Two 4 mm thick ABS skins form the nose of a rink robot and leave a 14 mm high groove between them, centred 276 mm above the ice, for a self-adhesive light strip. We need a hidden part, 20 a year, that joins the skins from behind and gives the strip a floor to stick to. Taken from the nose's foremost point, the skins' outer face at that height passes 6 mm back at 142 mm off centre, 18 at 225, 40 at 272, 63 at 294 and 127 at 313 mm. The groove ends 265 mm back on either side, close above a round cover that is 228 mm across and centred 340 mm back and 175 mm above the ice, and the strip's 4 mm lead leaves rearward 105 mm right of centre; the joint carries the lower skin's weight and light knocks in the cold and wet.

Both skins are ABS, so I make the band of ABS too: one glue suits all three, and they shrink alike in the cold. The nose curves in two directions, and a flat strip bent round it would gape. The band is therefore vacuum-formed to the skins' inner shape, 0.2 mm behind them for the glue.

It is 54 mm high, which leaves about 20 mm of lap on each skin beside the 14 mm groove. The wall is 4 mm thick, like the skins it joins. Between them it forms the groove's floor, 4.2 mm under the outer face.

The band runs round both corners, so one piece holds the nose in shape. Its full height ends 245 mm behind the foremost point, short of the round covers. But the groove runs on for 20 mm more on either side, and there the strip would have no floor to stick to. So a tip at each end carries the band on for 22 mm, 2 mm past the groove. The tips begin 267 mm above the ice, 2 mm under the groove, and clear the covers by 3 mm. They are held by the upper skin, which they lap by 20 mm. A 6 mm hole, drilled in a jig, lets the strip's lead through where it leaves.

The model, in build123d:

```python
"""Nose band. It laps shell and chin, the upper and the lower skin, from behind, and is the floor of the light strip's groove.

x runs to the robot's left, y to its tail, z up from the ice; the nose's foremost point lies at y = -925.
"""

import functools
from build123d import *

SKIN = [
    [(0, -859, 0), (60, -859, 0), (141, -854, 0), (221, -839, 0), (259, -821, 0), (277, -814, 0), (315, -786, 0), (335, -760, 0), (347, -742, 0), (352, -731, 0), (356, -723, 0)],
    [(0, -857, 125), (60, -858, 124), (141, -855, 124), (221, -843, 125), (262, -823, 124), (282, -817, 123), (319, -788, 115), (339, -756, 97), (350, -731, 69), (354, -719, 35), (358, -713, 0)],
    [(0, -878, 184), (60, -878, 184), (141, -875, 184), (226, -864, 184), (271, -843, 182), (292, -837, 181), (323, -791, 176), (340, -747, 159), (351, -717, 114), (357, -702, 60), (361, -697, 0)],
    [(0, -930, 254), (60, -929, 254), (140, -925, 254), (235, -914, 253), (279, -885, 253), (295, -876, 254), (316, -801, 250), (334, -731, 225), (349, -692, 166), (358, -677, 85), (363, -672, 0)],
    [(0, -928, 288), (60, -927, 288), (140, -923, 289), (232, -912, 290), (275, -883, 294), (291, -875, 297), (312, -797, 299), (329, -717, 278), (346, -667, 212), (357, -647, 106), (364, -642, 0)],
    [(0, -849, 344), (60, -849, 345), (141, -846, 345), (224, -839, 346), (269, -823, 365), (288, -819, 376), (316, -766, 367), (332, -690, 326), (347, -633, 244), (355, -613, 122), (363, -607, 0)],
    [(0, -729, 392), (61, -730, 393), (141, -728, 392), (224, -722, 395), (267, -709, 429), (285, -705, 444), (318, -676, 421), (335, -625, 351), (348, -584, 259), (354, -568, 127), (361, -562, 0)],
    [(0, -590, 417), (61, -590, 418), (141, -586, 415), (223, -582, 415), (267, -573, 444), (284, -570, 457), (317, -555, 432), (335, -524, 355), (346, -503, 259), (353, -493, 127), (359, -487, 0)],
    [(0, -485, 424), (61, -484, 424), (141, -471, 421), (222, -452, 417), (266, -433, 432), (284, -425, 439), (316, -414, 422), (328, -403, 351), (335, -393, 254), (340, -387, 127), (345, -387, 0)],
    [(0, -425, 437), (61, -420, 435), (127, -378, 417), (218, -332, 414), (263, -307, 418), (283, -300, 422), (313, -295, 413), (322, -297, 346), (326, -292, 254), (331, -292, 127), (336, -291, 0)],
    [(0, -314, 510), (61, -311, 505), (117, -300, 476), (213, -270, 471), (261, -251, 470), (282, -243, 471), (307, -227, 447), (318, -202, 365), (324, -191, 253), (329, -191, 127), (333, -191, 0)],
    [(0, -168, 560), (61, -166, 558), (132, -159, 555), (208, -139, 553), (251, -119, 549), (271, -110, 548), (295, -95, 514), (316, -70, 389), (323, -60, 253), (328, -60, 126), (332, -60, 0)],
    [(0, 23, 602), (60, 23, 601), (131, 28, 599), (202, 37, 597), (242, 47, 594), (260, 51, 593), (287, 56, 554), (313, 71, 403), (322, 81, 252), (327, 81, 126), (332, 81, 0)],
    [(0, 234, 609), (60, 234, 608), (130, 234, 605), (200, 234, 604), (238, 234, 599), (254, 233, 597), (283, 233, 555), (310, 243, 414), (321, 253, 258), (327, 252, 126), (332, 252, 0)],
    [(0, 405, 601), (60, 405, 602), (131, 406, 599), (201, 407, 595), (235, 403, 587), (249, 401, 582), (276, 391, 537), (304, 375, 426), (320, 375, 264), (330, 376, 127), (335, 378, 0)],
    [(0, 525, 567), (61, 526, 568), (132, 527, 567), (203, 524, 563), (236, 517, 555), (250, 515, 549), (294, 485, 509), (340, 449, 455), (352, 439, 276), (358, 436, 128), (363, 433, 0)],
    [(0, 654, 509), (61, 655, 511), (133, 655, 511), (205, 651, 507), (243, 645, 503), (260, 644, 502), (312, 625, 482), (349, 603, 433), (359, 595, 277), (364, 588, 128), (370, 586, 0)],
    [(0, 784, 427), (62, 785, 429), (134, 782, 429), (206, 774, 426), (246, 765, 423), (265, 763, 423), (315, 741, 407), (352, 715, 362), (362, 702, 247), (367, 695, 123), (371, 693, 0)],
    [(0, 853, 335), (62, 854, 336), (134, 852, 336), (206, 845, 334), (248, 834, 331), (268, 830, 330), (315, 804, 310), (350, 778, 268), (362, 767, 196), (367, 760, 98), (370, 756, 0)],
    [(0, 868, 182), (62, 869, 183), (133, 867, 183), (205, 861, 182), (250, 851, 180), (271, 847, 179), (317, 823, 164), (346, 799, 139), (356, 789, 103), (362, 783, 51), (366, 779, 0)],
    [(0, 875, 0), (61, 875, 0), (133, 874, 0), (204, 868, 0), (251, 857, 0), (272, 853, 0), (317, 830, 0), (343, 809, 0), (353, 798, 0), (358, 792, 0), (361, 788, 0)],
]
WALL = 4  # the shell is formed from ABS sheet, with 2 degrees of draft in the flanks
STRIP_Z = 276
BAND_H, BAND_END, STRIP_LEAD = 54, -680, (-105, 6)  # the band that joins shell and chin behind the light strip; its hole for the strip's lead: x, diameter
TIP_END, TIP_LOW = -658, 267  # the band's tips go on to the groove's end; their lower edge clears the round covers
GLUE_LINE = 0.2  # between the skin and what laps it from behind
Y = (0, 1, 0)


def facing(at, way, x=None):
    """A place whose z points that way."""
    return Location(Plane(at, x_dir=x, z_dir=way))


def holes(places, d, reach=None):
    """Through holes; a thread is drawn at its major diameter."""
    with Locations(*places):
        Hole(d / 2) if reach is None else Cylinder(d / 2, 2 * reach, mode=Mode.SUBTRACT)


def faired(points, steps=3):
    """Points along the smooth curve (a cubic B-spline) that the given ones steer; it starts and ends on them."""
    p = [points[0] * 2 - points[1], *points, points[-1] * 2 - points[-2]]
    shares = [((1 - t) ** 3, 3 * t ** 3 - 6 * t * t + 4, 1 + 3 * t * (1 + t - t * t), t ** 3) for t in (k / steps for k in range(steps))]
    return [sum((q * (w / 6) for q, w in zip(p[i:i + 4], share)), Vector()) for i in range(len(points) - 1) for share in shares] + [points[-1]]


def hoops_of(rows, depth, steps=3):
    """Closely spaced hoops through a dome that stands on z = 0, sunk into it by depth."""
    coarse = [faired([Vector(-x, y, z) for x, y, z in row[:0:-1]] + [Vector(p) for p in row], steps) for row in rows]
    grid = list(zip(*(faired(line, steps) for line in zip(*coarse))))

    def outward(i, j):
        a, b = min(max(i, 1), len(grid) - 2), min(max(j, 1), len(grid[0]) - 2)
        n = (grid[a][b + 1] - grid[a][b - 1]).cross(grid[a + 1][b] - grid[a - 1][b])
        return (n if (a, b) == (i, j) else Vector(n.X, n.Y, 0)).normalized()

    return [[p - outward(i, j) * depth for j, p in enumerate(row)] for i, row in enumerate(grid)]


def lofted(hoops):
    return Shell.make_loft([Wire([Edge.make_spline(hoop, parameters=list(range(len(hoop))))]) for hoop in hoops]).face()


def closed(*faces):
    """The solid under one dome, or the wall between two."""
    return Solid(Shell([*faces, Face(faces[0].outer_wire(), [f.outer_wire() for f in faces[1:]])]))


@functools.cache
def skin(depth=0):
    return lofted(hoops_of(SKIN, depth))


def lining():
    """A second wall close behind the skin."""
    return closed(skin(WALL + GLUE_LINE), skin(2 * WALL + GLUE_LINE))


with BuildPart() as band:
    add(lining())
    with Locations((0, TIP_END, STRIP_Z)):
        Box(800, 400, BAND_H, align=(Align.CENTER, Align.MAX, Align.CENTER), mode=Mode.INTERSECT)
    with Locations((0, BAND_END, TIP_LOW)):  # under the tips
        Box(800, 100, 100, align=(Align.CENTER, Align.MIN, Align.MAX), mode=Mode.SUBTRACT)
    holes([facing((STRIP_LEAD[0], BAND_END, STRIP_Z), Y)], STRIP_LEAD[1], 400)

result = band.part
```
